Two miniature switches are screwed beside a cam spindle, against a steel plate that stands on plastic and has no earth connection of its own. Each needs an insulating sheet on both of its broad sides, to keep its terminals and their push-on connectors from the plate and from passing wires.

From the spindle's axis, with y outward and z upward:

- Switch body: y 14.2 to 30.1, z -5 to 22.8.
- Terminals: two on top at y 19 and 26.5, one outside at y 35.5; all three end at z 32.
- The steel plate ends at y 32 and z 25; the sheet should reach past both edges.
- M3 screws pass through at (17, 20) and (27.3, -2.2).
- A cam of 13.6 mm radius turns about the axis beside the sheet.
- Circuits up to 250 V, dry air. The sheet must stay flat.
- 12,000 a year.

The sheet has to cover the steel behind the terminals and keep away from the cam. It runs out to y = 45 and up to z = 29, which is 13 mm and 4 mm past the plate's edges, so a terminal has no straight path to the steel past these edges. Its lower edge at z = -9 is below the switch.

The terminals' tips stand 3 mm above the sheet, and their connectors higher still, so up there the sheet doesn't keep passing wires off them. The designer of the wiring harness is therefore asked to end the wires in fully insulated push-on connectors for 4.8 mm tabs, which cover tab and crimp. They may be up to 7 mm thick, as the two terminals on top stand 7.5 mm apart. What they leave bare at a terminal's foot lies behind the sheet.

Next to the cam the edge stands at 14.5 mm, 0.9 mm clear. Above the cam it steps in to y = 10, where there is room.

Vulcanised fibre insulates well enough for 250 V in dry air and is tough under screw heads. At 1.6 mm it is stiff enough to stay flat between the screws. Two 3.4 mm holes pass the M3 screws.

The outline is flat and needed in thousands, so a steel-rule die cuts it from sheet; 1 mm corner radii suit the bent rule.

CAD program (build123d, mm):

```python
"""Switch shield."""

from build123d import *

CLEAR = {3: 3.4, 4: 4.5, 5: 5.5, 6: 6.6, 8: 8.4}
SWITCH_HOLES = [(17, 20), (27.3, -2.2)]  # 22.2 x 10.3
SHIELD_T, SHIELD_OUTLINE = 1.6, [(14.5, -9), (45, -9), (45, 29), (10, 29), (10, 14), (14.5, 10)]
CUT = Mode.SUBTRACT


def side(x):
    """Sketch in (y, z); it extrudes toward +x."""
    return Plane.YZ.offset(x)


def profile(points, radius=0, mode=Mode.ADD):
    """Sketch a polygon with round corners; a point's third number is its own radius."""
    with BuildSketch(mode=Mode.PRIVATE) as sketch:
        Polygon(*(p[:2] for p in points), align=None)
        for point in points:
            if corner := point[2] if len(point) > 2 else radius:
                fillet(sketch.vertices().sort_by_distance((*point[:2], 0))[0], corner)
    add(sketch.sketch, mode=mode)


def circles(points, diameter, mode=Mode.ADD):
    with Locations(*points):
        Circle(diameter / 2, mode=mode)


with BuildPart() as shield:
    with BuildSketch(side(0)):
        profile(SHIELD_OUTLINE, 1)
        circles(SWITCH_HOLES, CLEAR[3], CUT)
    extrude(amount=SHIELD_T / 2, both=True)

result = shield.part
```
